- Closes the left end of a dicing saw's welded wet chamber, and is also the cabinet's visible skin there.
- Datum: the lower front corner; y runs rearward and z upward.
- Three 1.5 mm stainless sheets end against its inner face:
  - pan: floor at z 0, front wall at y 0, up to z 124, with a rim back to the hood;
  - hood: front at y 22 from z 124, roof at z 373, joined by a 14 mm outer radius;
  - bulkhead: y 340 to 341.5, z 0 to 373.
- The frame behind the bulkhead begins at y 352. The gap up to it must be covered.
- The next outer panels begin at y 353, and 3 mm below the datum.
- Spray of deionised water and silicon inside; hands outside.
- Our deburring tumbler takes only small sheets.
- 150 a year.

One flat sheet can close this end, because all three sheets stop at the same plane. I laser cut it from 1.5 mm stainless 304, as thick as the sheets that are welded to it, and fold nothing. Pan, hood and bulkhead stiffen it along their seams.

The outline follows the chamber: 352 mm deep and 373 mm high, with a step at the front. Below z 124 it reaches forward to the pan's front wall. Above, it starts at y 22 and turns into the roof with the hood's 14 mm radius, so the edges run flush.

At the rear it passes the bulkhead by 10.5 mm and ends at the frame. This hides the gap, and leaves 1 mm to the next panel.

There are no holes, so only the welded seams have to be tight. The sheet is too large for the tumbler, so its edges are broken by 0.3 mm by hand, which costs labour but spares the operator's fingers. It is brushed, and passivated after welding.

CAD program (build123d, mm):

```python
"""Chamber left side. Drawn in the cabinet's place: z from the floor, x from the centre plane. The brief's datum, the lower front corner, lies at y 0, z 768, and the outer face at x -250."""

from build123d import *

RIGHT = (1, 0, 0)
REAR = (0, 1, 0)
UP = (0, 0, 1)
HALF_W = 250
REAR_Y = 925
SHEET = 1.5
EDGE_BREAK = 0.3  # on the cut edges that a hand can meet, of sheets too large for the tumbler
PANEL_DEPTH = 12
SEAM = (765, 768)  # gap between lower and upper panels
HEAD_Y = 340
FRAME_Y = (HEAD_Y + PANEL_DEPTH, REAR_Y - PANEL_DEPTH)
DECK_Z = 892
HOOD_Y, HOOD_TOP, HOOD_R = 22, 1141, 14
INNER_X = HALF_W - SHEET
PLANES = {"X": Plane.YZ, "Y": Plane.XZ, "Z": Plane.XY}  # outlines are drawn in y, z; x, z; x, y
WAYS = {"X": RIGHT, "Y": REAR, "Z": UP}


def outline(plane, corners):
    """A polygon; a corner's third number is its radius or, if negative, its chamfer."""
    with BuildSketch(plane) as sketch:
        Polygon(*[corner[:2] for corner in corners], align=None)
        for u, v, size in (corner for corner in corners if len(corner) > 2 and corner[2]):
            (fillet if size > 0 else chamfer)(sketch.vertices().sort_by_distance((u, v, 0))[0], abs(size))
    return sketch.sketch


def section_plane(axis, at):
    return PLANES[axis].offset(-at if axis == "Y" else at)


def prism(axis, corners, span, mode=Mode.ADD, draft=0):
    extrude(outline(section_plane(axis, span[0]), corners), span[1] - span[0], dir=WAYS[axis], taper=draft, mode=mode)


def break_edges(sheet, size):
    """Breaks the cut edges on both sides of a sheet; size 0 leaves them as the laser does. Holes that lie under a head, latch or bezel come after it."""
    if not size:
        return
    sides = {}
    for face in sheet.faces():
        for edge in face.edges():
            sides.setdefault(edge, []).append(face)
    skin, rim = list(sheet.faces().sort_by(SortBy.AREA)[-2:]), []
    for face in skin:  # grows across the bends
        for edge in face.edges():
            one, other = sides[edge]
            if one.normal_at(edge @ 0.5).dot(other.normal_at(edge @ 0.5)) > 0.999:
                skin += [beyond for beyond in sides[edge] if beyond not in skin]
            else:
                rim.append(edge)
    chamfer(rim, size)


edge = EDGE_BREAK

with BuildPart() as part:
    prism("X", [(0, SEAM[1]), (FRAME_Y[0], SEAM[1]), (FRAME_Y[0], HOOD_TOP), (HOOD_Y, HOOD_TOP, HOOD_R), (HOOD_Y, DECK_Z), (0, DECK_Z)], (-HALF_W, -INNER_X))
    break_edges(part, edge)

result = part.part
```
